A robotic thumb is swung by a linear servo lying level behind the palm. This bracket holds the servo's tail, and also ties the upright palm plate to the level wrist plate.

Datum: the corner where the palm's back meets the wrist plate's top, on the bracket's centre plane. y runs backward, z up.

- Palm: hole for an M2.5 screw at z = 2.5.
- Wrist plate: hole for an M2.5 screw from below at y = 10.
- Servo tail eye: vertical axis at y = 20.5, middle at z = 13, 5.6 mm high, outer radius 2.75 mm. It turns on a 2.97 mm pin with an M2 end.
- Servo case: leaves sideways, z = 5.5 to 20.5. Near the eye it starts 3.9 mm from the eye's axis; from 5 to 17 mm in front of the eye it starts at 2.7 mm.
- Load: 50 N either way along the servo, square to the centre plane.
- Needed: 100 a year, for dry indoor use.

The servo pushes sideways with 50 N, 13 mm above the wrist plate, so the bracket needs thickness in that direction. I cut an L-shaped profile from 6 mm 6061-T6 by laser, then mill the fork and drill the threads. Bending a sheet to this shape would not give a solid fork.

The low arm is 5 mm high and passes 0.5 mm under the servo's case. It takes the palm screw in its end and the wrist screw from below, in threads that do not meet.

At the back the part rises to a fork with a 6 mm slot for the 5.6 mm eye. The upper cheek is 2 mm thick with a reamed 3 mm hole. The pin's M2 end screws into the solid metal below the slot. The spine behind the slot is 3.5 × 6 mm. With half the load on the upper cheek it sees 25 N × 7 mm / 21 mm³ = 8 MPa in bending. The pin stands 5.25 mm in front of the spine's middle, so the same 25 N also twists it: 131 N mm / 17.5 mm³ = 7.5 MPa in shear. Both are small for 6061-T6, which yields at about 240 MPa.

The model, in CadQuery:

```python
"""Palm foot. Ties the palm to the wrist plate, and forks round the tail of the servo that swings the thumb. From the brief's datum, X is y + 2 and Y is z + 45; the centre plane is Z = 3."""

import cadquery as cq

M2, M25, M3, M4 = 2, 2.5, 3, 4
TAP_DRILL, TAP_RUN_OUT = {M2: 1.6, M25: 2.05, M3: 2.5, M4: 3.3}, 1.3
LEAD_IN, FORK_LEAD_IN = 0.3, 0.5  # chamfers at the mouths of bores, and of forks
INNER_GAP = 6
PIN_HOLE = 3
EYE_SLOT = INNER_GAP
CHEEK_T = 2
BASE_T = 3
PILLAR_L = 40
WRIST_Z = BASE_T + PILLAR_L
WRIST_T = 2
DECK = WRIST_Z + WRIST_T
PALM_T = 4
FOOT_X, FOOT_T, FOOT_H, FOOT_THROAT, FOOT_SPINE, FOOT_SCREW = 8, 6, 5, 3.5, 3.5, 12
THUMB_Z = 61
SWING_TAIL = (FOOT_X, 22.5)
FORK_THREAD = 5


def bore(d, depth, at, along):
    return cq.Workplane(cq.Plane(origin=at, normal=along)).circle(d / 2).extrude(depth)


def tapped(d, at, along, depth):
    """A blind thread and the drilled room beyond it."""
    return bore(d, depth, at, along).union(bore(TAP_DRILL[d], depth + TAP_RUN_OUT, at, along))


FOOT_SEAT, FOOT_TOP = THUMB_Z - EYE_SLOT, THUMB_Z + CHEEK_T
FOOT_MOUTH, FOOT_END = SWING_TAIL[1] - FOOT_THROAT, SWING_TAIL[1] + FOOT_THROAT + FOOT_SPINE
FOOT_THREADS = [(M25, (PALM_T / 2, DECK + FOOT_H / 2, FOOT_T / 2), (1, 0, 0), 5), (M2, (SWING_TAIL[1], FOOT_SEAT, FOOT_T / 2), (0, -1, 0), FORK_THREAD)]
FOOT_THROUGH, FOOT_PIN = (FOOT_SCREW, DECK, FOOT_T / 2), (SWING_TAIL[1], FOOT_TOP, FOOT_T / 2)

foot = (
    cq.Workplane("XY")
    .polyline([
        (PALM_T / 2, DECK),
        (FOOT_END, DECK),
        (FOOT_END, FOOT_TOP),
        (FOOT_MOUTH, FOOT_TOP),
        (FOOT_MOUTH, THUMB_Z + FORK_LEAD_IN),
        (FOOT_MOUTH + FORK_LEAD_IN, THUMB_Z),
        (SWING_TAIL[1] + FOOT_THROAT, THUMB_Z),
        (SWING_TAIL[1] + FOOT_THROAT, FOOT_SEAT),
        (FOOT_MOUTH + FORK_LEAD_IN, FOOT_SEAT),
        (FOOT_MOUTH, FOOT_SEAT - FORK_LEAD_IN),
        (FOOT_MOUTH, DECK + FOOT_H),
        (PALM_T / 2, DECK + FOOT_H),
    ])
    .close()
    .extrude(FOOT_T)
)
for thread in FOOT_THREADS:
    foot = foot.cut(tapped(*thread))
foot = foot.cut(bore(M25, FOOT_H, FOOT_THROUGH, (0, 1, 0)))
foot = foot.copyWorkplane(cq.Workplane("ZX", origin=FOOT_PIN)).cskHole(PIN_HOLE, PIN_HOLE + 2 * LEAD_IN, 90, depth=CHEEK_T)

result = foot
```
